We need a removable hatch for the underside of a 31 kg rover; two a year. It closes an opening of 72 × 136 mm in a 6 mm floor. Taking the opening's centre as datum, M3 threaded inserts sit at ±22 mm along the short side and ±74 mm along the long side.

Above one of the hatches, live fuse holders hang down to 3.9 mm from the floor's underside. They must never be touched. The rover will ground on stones, so assume its whole weight, 310 N, on one point in the middle, and assume it then slides off. Nothing may catch. The crew opens the hatch in the field, in dry dust. Every millimetre below the floor costs ground clearance.

This hatch is also a skid, so stiffness and a smooth underside decide it. I mill it from 3 mm aluminium 6061-T6 sheet and tumble the edges.

Under 310 N at the centre of the 72 mm span, the plate bends 0.18 × 310 × 72² / (69,000 × 3³) = 0.16 mm. That leaves the fuses clear. The same sum for 3 mm polycarbonate gives over 4 mm, which leaves no safe gap.

The plate is 84 × 160 mm. It overlaps the opening by 6 mm along the long edges and 12 mm at the ends, where the screws are. A stone therefore presses it against the floor and does not pull on the inserts. The four M3 holes are countersunk 6.7 mm wide so that the heads lie flush, and the corners are rounded to 8 mm.

The plate stands 3 mm below the floor. A stone that slides along the floor would catch on a square edge of that height, as tumbling only takes off its sharpness. The lower edge therefore has a 2.5 mm chamfer at 45° all round, which leads the stone onto the plate. It leaves 0.5 mm upright, so that the rim is no knife edge, and just misses the countersinks.

CAD program (build123d, mm):

```python
"""Belly hatch, drawn upside down: z = 0 lies against the floor, z = 3 faces the ground. It is also the skid under the fuses, so its screws lie flush."""

import math
from build123d import *

CORNER = 3.5  # inside corners of routed plates
CLEAR = {3: 3.4, 4: 4.5, 5: 5.5, 6: 6.6}
HATCH = (84, 160)
HATCH_T = 3
HATCH_BEVEL = 2.5  # leads stones over the edge; a wider one would cut into the countersinks
HATCH_SCREWS = [(x, y) for x in (-22, 22) for y in (-74, 74)]
Z = Vector(0, 0, 1)


def outline(corners, radius=CORNER):
    """A face through corners (x, y) or (x, y, radius), rounded."""
    points = [Vector(*c[:2]) for c in corners]
    arcs = []
    for k, (corner, p) in enumerate(zip(corners, points)):
        r = corner[2] if len(corner) > 2 else radius
        a, b = (points[k - 1] - p).normalized(), (points[(k + 1) % len(points)] - p).normalized()
        half = math.radians(a.get_angle(b)) / 2
        arcs.append((p + a * r / math.tan(half), p + (a + b).normalized() * (r / math.sin(half) - r), p + b * r / math.tan(half)))
    edges = []
    for arc, following in zip(arcs, arcs[1:] + arcs[:1]):
        if (arc[0] - arc[2]).length > 1e-6:
            edges.append(Edge.make_three_point_arc(*arc))
        if (arc[2] - following[0]).length > 1e-6:
            edges.append(Edge.make_line(arc[2], following[0]))
    return Face(Wire(edges))


def span(x0, y0, x1, y1):
    return [(x0, y0), (x1, y0), (x1, y1), (x0, y1)]


def plate(corners, thickness, radius=CORNER, z=0, mode=Mode.ADD):
    extrude(Pos(0, 0, z) * outline(corners, radius), thickness, dir=Z, mode=mode)


def countersunk(size, places):
    """For screws to ISO 10642."""
    with Locations(*places):
        CounterSinkHole(CLEAR[size] / 2, 1.12 * size, counter_sink_angle=90)


with BuildPart() as hatch:
    plate(span(-HATCH[0] / 2, -HATCH[1] / 2, HATCH[0] / 2, HATCH[1] / 2), HATCH_T, 8)
    chamfer(hatch.edges().group_by(Axis.Z)[-1], HATCH_BEVEL)
    countersunk(3, [(x, y, HATCH_T) for x, y in HATCH_SCREWS])

result = hatch.part
```
